This piece closes the front and the rear of the carriage that carries the robot along its track; one design must serve both. It stands upright under the carriage table, between two side plates whose inner faces are 842 mm apart.

Take the table's underside as datum. At the rear, a buffer plate 400 wide and 20 thick continues downward from 110 below it. Two of the M24 threads for the robot's foot bolts open in the table right above the piece there, 172 either side of the middle; the bolts end 5 above the datum. At the front, a 30 mm shelf butts against the outer face, with its top 80 below. In a crash at full speed the buffers push with up to 54 kN, 170 below the datum, square to the piece.

A cable bundle passes through both ends in a grommet for a 40 mm hole, 30 to the right of the middle as seen from outside. It's a welded, painted carriage, and we make 400 of these a year.

The crash sets the thickness. At the joint with the table, 54 kN with a lever of 170 gives 9.2 kN m. The push comes in over the buffer plate's 400 and spreads at about 45 degrees on the 110 up to the table, so only some 620 of the width carries it. At the rear, the weld to the table must also stop 25 short of the centre of each M24 thread, on both faces, so that none runs into the threads; that takes away another 100. Over the 520 that are left, 20 thick, it is 265 MPa, under four fifths of S355's yield of 345 at this thickness, even if the side plates give no help. The 20 mm also match the buffer plate, so the two meet edge to edge.

The outline is a plain rectangle, 842 x 110. It fills the space between the sides and ends where the buffer plate begins.

The cable hole's centre lies 40 below the table. Its edge is then 20 from the table above and 20 from the shelf's top at the front, which keeps the grommet clear of both welds. As the hole is offset to the right seen from outside, the same piece turned round fits the other end.

It is cut from plate, hole included, and painted after welding.

CAD program (build123d, mm):

```python
"""Carriage end, drawn lying flat: Y is up, with the table's underside at Y = 700, and the outer face is at Z = 20."""

import math
from build123d import *

CUT = Mode.SUBTRACT


def on_z(z, x=0, y=0, way=1):
    """A plane square to Z; its own axes are X and (for way = 1) Y."""
    return Plane((x, y, z), (1, 0, 0), (0, 0, way))


def oblong(u0, u1, v0, v1, r=0):
    return [(u0, v0, r), (u1, v0, r), (u1, v1, r), (u0, v1, r)]


def rounded(before, corner, after):
    """A corner (u, v), or the start, middle and end of the arc at a corner (u, v, radius)."""
    at = Vector(*corner[:2])
    if len(corner) < 3 or not corner[2]:
        return [at]
    a, b = (Vector(*before[:2]) - at).normalized(), (Vector(*after[:2]) - at).normalized()
    half, r = math.radians(a.get_angle(b)) / 2, corner[2]
    return [at + a * (r / math.tan(half)), at + (a + b).normalized() * (r / math.sin(half) - r), at + b * (r / math.tan(half))]


def outline(shape, plane=Plane.XY):
    """A sketch on the plane: a diameter, or a list of corners."""
    if isinstance(shape, (int, float)):
        return Face(Wire.make_circle(shape / 2, plane))
    corners = [rounded(shape[k - 1], p, shape[(k + 1) % len(shape)]) for k, p in enumerate(shape)]
    edges = []
    for corner, following in zip(corners, corners[1:] + corners[:1]):
        if len(corner) > 1:
            edges.append(Edge.make_three_point_arc(*corner))
        if (following[0] - corner[-1]).length > 1e-6:
            edges.append(Edge.make_line(corner[-1], following[0]))
    return plane * Face(Wire(edges))


def prism(shape, plane, height, mode=Mode.ADD):
    extrude(outline(shape, plane), height, dir=plane.z_dir, mode=mode)


def turned(profile, plane=Plane.XY, mode=Mode.ADD):
    """Revolves corners (radius, height) about the plane's normal."""
    revolve(outline(profile, Plane(plane.origin, plane.x_dir, -plane.y_dir)), Axis(plane.origin, plane.z_dir), mode=mode)


def drill(table):
    for holes in table:
        r, core = holes.d / 2, holes.drill_d / 2
        run_out = [(core, -holes.depth), (core, -holes.drill_depth)] if holes.kind == "tapped" else []
        with BuildPart(mode=Mode.PRIVATE) as hole:
            turned([(0, 0), (r, 0), (r, -holes.depth), *run_out, (0, -holes.drill_depth - 0.6 * core * holes.blind)])
        add([holes.plane.location * Pos(*p) * hole.part for p in holes.points], mode=CUT)


def mill(table):
    for seat in table:
        extrude([outline(seat.shape, Plane(seat.plane.location * Pos(*p))) for p in seat.points], seat.height, dir=seat.plane.z_dir, mode=CUT)


TABLE_Z = 700
SIDE_X = 421
SHELF_Z = 590
FENDER_T = 20
GROMMET_X = 30
GROMMET_Z = 660
shape = oblong(-SIDE_X, SIDE_X, SHELF_Z, TABLE_Z)
thickness = FENDER_T
holes = ()
windows = [(40, GROMMET_X, GROMMET_Z)]
seats = ()

with BuildPart() as flat:
    prism(shape, Plane.XY, thickness)
    for window in windows:
        prism(*((window[0], on_z(0, *window[1:])) if isinstance(window, tuple) else (window, Plane.XY)), thickness, CUT)
    mill(seats)
    drill(holes)

result = flat.part
```
